The folding propeller blades of a drone each turn on a screw through the eye at their root. The eye is nylon, and needs a lining that the blade is moulded around.

- The screw has a smooth shoulder of 9.96 mm diameter.
- The eye is 42 mm in diameter and 14 mm thick.
- PTFE washers of 32 mm diameter lie against both faces of the eye.
- At top speed the blade pulls 7.1 kN across the screw; the nylon beside the lining should stay below 25 MPa.
- The blade swings 93 degrees either way by hand, and hardly moves in flight.
- The lining must not creep out along the screw's axis.
- It has to stand the heat and pressure of the mould.
- Yearly need: 960.

On the bare screw, 7.1 kN would press the nylon with 7100 / (10 x 14) = 51 MPa. A bush of 19 mm outside diameter brings this down to 27 MPa. A larger one would eat into the eye: beside a 19 mm bush (42 - 19) x 14 = 322 mm² of nylon remain and carry 22 MPa, while 24 mm would raise that to 28 MPa and break the limit.

I turn it from 6061 bar. It is light, unharmed by the mould, and hard enough for a joint that only moves when the propeller is folded. The bore is 10.05 mm, a free running fit on the shoulder.

The bush is as long as the eye is thick, 14 mm, so both ends lie flush under the washers. A groove round its middle, 3 mm wide and 0.8 mm deep, fills with nylon and keeps it from creeping out. Under the groove 3.7 mm of wall remains.

The part in CadQuery (millimetres):

```python
"""Eye bush. Moulded into the blade's eye, which keys into its groove; it spreads the screw's load over twice the width."""

import cadquery as cq

PIN_PLAY = 0.05
PIVOT_D = 10
ROOT_T = 14
EYE_BUSH_D, EYE_BUSH_GROOVE = 19, (3, 0.8)  # width and depth
EYE_BUSH_BORE = PIVOT_D + PIN_PLAY

groove = (
    cq.Workplane("XY")
    .circle(EYE_BUSH_D / 2 + 1)
    .circle(EYE_BUSH_D / 2 - EYE_BUSH_GROOVE[1])
    .extrude(EYE_BUSH_GROOVE[0] / 2, both=True)
)

bush = (
    cq.Workplane("XY")
    .circle(EYE_BUSH_D / 2)
    .circle(EYE_BUSH_BORE / 2)
    .extrude(ROOT_T / 2, both=True)
    .cut(groove)
)

result = bush
```
